We need 1,500 a year of the housing that carries the pinion shaft of a 1 ton arbor press. Measure along the shaft from the ram's middle. The ram's 25.1 mm wide channel cuts into the housing, with its floor 10.95 mm ahead of the shaft's axis, so that the pinion can reach the rack. The pinion's teeth are 31.8 mm across and end 14 mm either side. A thrust washer, 28 x 2 mm, sits against their far end. The shaft enters from the lever's side, in a bush of 36 mm outside diameter, 20 mm long, at 32 to 52 mm. The far bush is 23 mm outside, 15 mm long, at 17 to 32 mm. The tooth load is 10.4 kN. The housing is welded into a 65 mm wide steel head with a 58.3 mm saddle, and to a web behind.

By leverage, the far bush takes about 6.6 kN of the tooth load and the near one 3.8 kN. Both sit in one piece of S235, turned to 58 mm to suit the saddle, with 11 mm of wall round the larger seat.

The 36 mm bore comes in from the lever's side and stops 16 mm past the ram's middle, so teeth and washer pass through it and the washer lands on the step. A 23 mm bore carries on to the far end. Both seats have lead-ins for pressing and are finished in line after welding.

On the front half, a turned shoulder of 64 mm butts against the head's side and sets the depth, then blends to 58 mm over 6 mm. A 3 mm chamfer at the far end makes a groove for a flush weld. The channel is cut through boss and head together.

The part in FreeCAD (millimetres):

```python
"""Boss. Holds both bushes, and carries the floor of the ram's channel on; z = 0 is the middle of the ram."""

import FreeCAD as App
import Part
from FreeCAD import Vector

MODULE = 2.5
TEETH = 10
SHIFT = 0.4
PITCH_R = MODULE * TEETH / 2
TIP_R = PITCH_R + MODULE * (1 + SHIFT)
RAM = 25
RAM_X = 36
AXIS_X = RAM_X + RAM / 2 + TIP_R - 2 * MODULE
GUIDE, GUIDE_D = RAM + 0.1, RAM + 0.4  # width of the ram's channel, and its depth from the head's front, with play for the ram
HEAD_W = 65
HEAD_X = RAM_X + GUIDE / 2 - GUIDE_D
BOSS_D, BOSS_OUT, BOSS_BEVEL = 58, 53, 3
FLARE_D, FLARE_L, FLARE_LAND = 64, 6, 0.5  # the blend into the head is a turned shoulder that seats the boss
BUSH_D = 36
FAR_BUSH_D = 23
LEAD_IN = 0.8
SHAFT_EDGE = 1
GEAR_END = 14
THRUST_T = 2
BORE_STEP = GEAR_END + THRUST_T

flare = Part.makeCylinder(FLARE_D / 2, FLARE_LAND, Vector(0, 0, HEAD_W / 2))
flare = flare.fuse(Part.makeCone(FLARE_D / 2, BOSS_D / 2, FLARE_L, Vector(0, 0, HEAD_W / 2 + FLARE_LAND)))
flare = flare.common(Part.makeBox(FLARE_D, BOSS_D, 2 * BOSS_OUT, Vector(-FLARE_D, -BOSS_D / 2, -BOSS_OUT)))

boss = Part.makeCylinder(BOSS_D / 2, HEAD_W / 2 + BOSS_OUT, Vector(0, 0, -HEAD_W / 2))
bottom = [e for e in boss.Edges if abs(e.CenterOfMass.z + HEAD_W / 2) < 0.01]
boss = boss.makeChamfer(BOSS_BEVEL, bottom)  # groove for a flush weld
top = [e for e in boss.Edges if abs(e.CenterOfMass.z - BOSS_OUT) < 0.01]
boss = boss.makeChamfer(SHAFT_EDGE, top)
boss = flare.fuse(boss).removeSplitter()

bore = Part.makeCylinder(BUSH_D / 2, BOSS_OUT + BORE_STEP, Vector(0, 0, -BORE_STEP))
lead_in = Part.makeCone(BUSH_D / 2, BUSH_D / 2 + LEAD_IN, LEAD_IN, Vector(0, 0, BOSS_OUT - LEAD_IN))
boss = boss.cut(bore).cut(lead_in)

far_bore = Part.makeCylinder(FAR_BUSH_D / 2, HEAD_W, Vector(0, 0, -HEAD_W / 2))
far_lead_in = Part.makeCone(FAR_BUSH_D / 2 + LEAD_IN, FAR_BUSH_D / 2, LEAD_IN, Vector(0, 0, -HEAD_W / 2))
boss = boss.cut(far_bore).cut(far_lead_in)

channel = Part.makeBox(2 * GUIDE_D, BOSS_D, GUIDE, Vector(HEAD_X - AXIS_X - GUIDE_D, -BOSS_D / 2, -GUIDE / 2))
boss = boss.cut(channel)

result = boss.removeSplitter()
Part.show(result)
```
